Cables from the boat's mast come down a flexible PVC conduit, 36 outside and 29 inside, and enter the hull through a hatch lid. Design the fitting that joins conduit to lid.

The lid is 18 thick, painted plywood, with a 34 mm hole. From below, a cable gland M25 × 1.5 with 9 mm of thread must screw into your part. It seals round the cables. The cables are fed through with plugs of 11 mm already on, and the gland itself passes 17.8.

Rain and condensation will get into the conduit, and must be able to run out before it fills. People will pull on the conduit when they lay the lid aside. It lives outdoors in sun. Four a year.

At four a year this is a lathe part. I choose PVC because it can be cemented to the PVC conduit and needs no coating.

A plug of 33.8 fills the lid's 34 hole over its full 18 mm. Above it a flange, 68 across and 6 thick, bonds to the lid and takes the pull of the conduit. The conduit slides 25 mm over a neck of 28.9, with a 1 mm chamfer to start it.

The bore is 23.5 right through, the core of the M25 thread, so it never narrows below the gland's 17.8. The thread is 14 deep for the gland's 9. At the neck this leaves 2.7 of wall.

Two 3 mm weep holes run out through the flange at half its height. Water above them drains onto the lid. Below them water can still stand: about 10 mm over the gland's upper end, and 15 more inside the gland, through its 9 of thread and 6 of hexagon, down to its rubber insert. The gland has to stay tight under these 25 mm.

The part in CadQuery (millimetres):

```python
"""Conduit spigot."""

import cadquery as cq

PITCH = 1.5  # M25 is the fine thread of cable glands
LEAD_IN = 0.5  # chamfer on the plug's lower edge
PAD_PLY = 18
SPIGOT_HOLE = 34
SPIGOT_FLANGE, SPIGOT_NECK, WEEP_D = (68, 6), 25, 3
CONDUIT_BORE = 29
GLAND_D = 25
GLAND_BACK = 9

SPIGOT_TOP = SPIGOT_FLANGE[1] + SPIGOT_NECK


def make_conduit_spigot():
    """Tapped from below for the gland. Two weep holes let whatever gets into the conduit out onto the lid."""
    spigot = (
        cq.Workplane("XY")
        .circle(SPIGOT_FLANGE[0] / 2)
        .extrude(SPIGOT_FLANGE[1])
        .union(cq.Workplane("XY").circle((SPIGOT_HOLE - 0.2) / 2).extrude(-PAD_PLY))
        .union(cq.Workplane("XY").circle((CONDUIT_BORE - 0.1) / 2).extrude(SPIGOT_TOP))
        .faces("<Z").edges().chamfer(LEAD_IN)
        .faces(">Z").edges().chamfer(1)
    )

    # A thread is drawn at its major diameter.
    spigot = (
        spigot.faces("<Z")
        .workplane(origin=(0, 0, -PAD_PLY))
        .cboreHole(GLAND_D - PITCH, GLAND_D, GLAND_BACK + 5)
    )

    weeps = (
        cq.Workplane("YZ", origin=(0, 0, SPIGOT_FLANGE[1] / 2))
        .circle(WEEP_D / 2)
        .extrude(SPIGOT_FLANGE[0], both=True)
    )
    return spigot.cut(weeps)


result = make_conduit_spigot()
```
